- Leads a robot's cable harness up through the middle of an oil-filled gearbox and keeps the oil away from it.
- Datum: underside of the gearbox carrier, z = 0, up positive.
- Carrier: bore Ø56 from z = 0 to 7, sharp-edged; four M5 threads on a 71 mm circle underneath.
- Column above, turning with the carrier: bore Ø56 from z = 99 to 108, with a 1 mm lead-in at its lower edge, open above.
- Between them an input shaft of 60 mm bore spins round the tube.
- Inside: 13 cables, held by a rubber grommet 48.8 mm across when free.
- Oil at up to 0.4 bar, warming by 40 K.
- Goes in from below. 800 a year.

Cables twist beside this tube for years, so its edges should be smooth and kind to them. Acetal is, and it stands the oil. Both ends are turned from tube stock, and the 48 mm bore gets 1.5 mm chamfers at its mouths.

The outside is 55.9 mm, which passes both bores and leaves 2 mm to the spinning shaft. Two O-rings of 2 mm cord seal at z = 3 and 103.5, each inside a 56 mm bore. Under the grooves 2.45 mm of wall remains; 0.4 bar stresses it by only about 0.4 MPa. On their way in, though, the rings stand 0.45 mm proud of the bores all round. The column's lead-in takes that up, but the carrier's sharp edge can cut both rings, and a cut ring lets oil through to the cables. So the carrier's designer is asked for a 1 mm chamfer, free of burrs, at the lower edge of its bore, and no tube goes in without it. It opens the mouth to 58 mm, against 56.9 mm across the rings, and ends 0.65 mm below the lower groove, so that ring still seals on the full bore.

A flange 84 mm across and 5 mm thick takes four M5 screws. The upper end is not fastened. It stops at 109, 1 mm above the column's bore, and is free to grow 0.5 mm when warm. Warm acetal also swells about 0.1 mm tight in the steel and iron bores, a slight squeeze to watch in the first test.

CAD program (OpenSCAD, mm):

```openscad
// Guide tube.

$fn = 180;

LEAD = 0.5;     // lead-in chamfer of seats and spigots
CLEAR_M5 = 5.5; // ISO 273 medium hole
eps = 0.01;

TUBE_D = 56;
TUBE_BORE = 48;
TUBE_LENGTH = 109;
TUBE_FLANGE = 84;
TUBE_FLANGE_T = 5;
TUBE_RINGS = [3, 103.5];   // the lower ring's groove starts above the 1 mm chamfer asked for in the carrier's bore
RING_GROOVE = [1.55, 2.7]; // for O-rings of 2 mm cord: depth, width
TUBE_HOLES_D = 71;         // pitch circle
BORE_CHAMFER = 1.5;


module ring(bore, outside, z0, z1) {
    rotate_extrude()
        translate([bore / 2, z0])
            square([(outside - bore) / 2, z1 - z0]);
}

module ring_groove(diameter, z) {
    ring(diameter - 2 * RING_GROOVE[0], diameter + 1, z - RING_GROOVE[1] / 2, z + RING_GROOVE[1] / 2);
}

module tube_profile() {
    r = TUBE_D / 2 - 0.05;
    bore = TUBE_BORE / 2;
    c = BORE_CHAMFER;
    polygon([
        // outside
        [TUBE_FLANGE / 2 - LEAD, -TUBE_FLANGE_T],
        [TUBE_FLANGE / 2, LEAD - TUBE_FLANGE_T],
        [TUBE_FLANGE / 2, 0],
        [r, 0],
        [r, TUBE_LENGTH - 1],
        [r - 1, TUBE_LENGTH],
        // bore with both edges broken
        [bore + c, TUBE_LENGTH],
        [bore, TUBE_LENGTH - c],
        [bore, c - TUBE_FLANGE_T],
        [bore + c, -TUBE_FLANGE_T]
    ]);
}

module tube_holes() {
    for (angle = [45 : 90 : 315])
        rotate([0, 0, angle])
            translate([TUBE_HOLES_D / 2, 0, -TUBE_FLANGE_T - eps])
                cylinder(d = CLEAR_M5, h = TUBE_FLANGE_T + 1 + eps);
}

difference() {
    rotate_extrude() tube_profile();
    for (z = TUBE_RINGS) ring_groove(TUBE_D, z);
    tube_holes();
}
```
